The user of a rotary table winds two cranks by hand. On each, the hand holds a loose tube that turns on a fixed steel pin, and that tube is the part to design.

- Pin: 13.8 mm across and 88.5 mm long between a steel nut and the pin's head. Nut and head are hexagons, 18 mm across flats and 20.8 mm across corners, chamfered so that both end faces are rounds of 18 mm.
- The tube must turn freely at up to one turn a second, with no oiling, and never bind.
- It must suit a whole hand. Normal pull is up to 100 N, the worst 200 N.
- Coolant, oil and fine chips reach it every day. It must not swell onto the pin.
- No edge should catch the hand.
- Sixty are needed a year.

The tube is its own bearing, so the material comes first. Acetal slides on steel without oil, and it takes up so little water that coolant will not close the bore. Polyamide would swell more.

The load is small. A 200 N pull spread over 13.8 x 88 mm is 0.16 MPa.

The bore is 14 mm, which leaves 0.2 mm on the pin: enough to turn freely with some dirt in it. At 88 mm long, the grip has 0.5 mm of end play and room for four fingers. The outside is 25 mm, because a whole hand that pulls 100 to 200 N needs at least that to hold. An outside of 18 mm, level with the faces at both ends, would be 7 mm too thin, and the corners of both hexagons would stand 1.4 mm above it, where they could catch the hand. At 25 mm the grip stands 2.1 mm above the corners. That leaves a 5.5 mm wall, which the pin supports along its whole length. The outer edges are rounded to 2 mm.

For 60 a year a mould would never pay, so the grips are turned from bar.

The model, in build123d:

```python
"""Grip."""

from math import dist
from build123d import *

GRIP_D = 25  # the least that a whole hand needs
GRIP_ROUND = 2  # of the outer edges
GRIP_L = 88
PIN_D = 14
GRIP = [(PIN_D, 0), (GRIP_D, 0), (GRIP_D, GRIP_L), (PIN_D, GRIP_L)]


def corners(outline):
    """A half section as (radius, station) points, with its chamfers."""
    plain, points = [(p[0] / 2, p[1]) for p in outline], []
    for k, (p, (_, _, *size)) in enumerate(zip(plain, outline)):
        sides = plain[k - 1], plain[(k + 1) % len(plain)]
        points += [tuple(a + (b - a) * size[0] / dist(p, q) for a, b in zip(p, q)) for q in sides] if size else [p]
    return points


def section(outline):
    with BuildSketch(Plane.XZ) as half:
        Polygon(*corners(outline), align=None)
    return half.sketch


outline = GRIP

with BuildPart() as piece:
    revolve(section(outline), Axis.Z)
    fillet(piece.edges().filter_by(GeomType.CIRCLE).sort_by(SortBy.RADIUS)[-2:], GRIP_ROUND)

result = piece.part
```
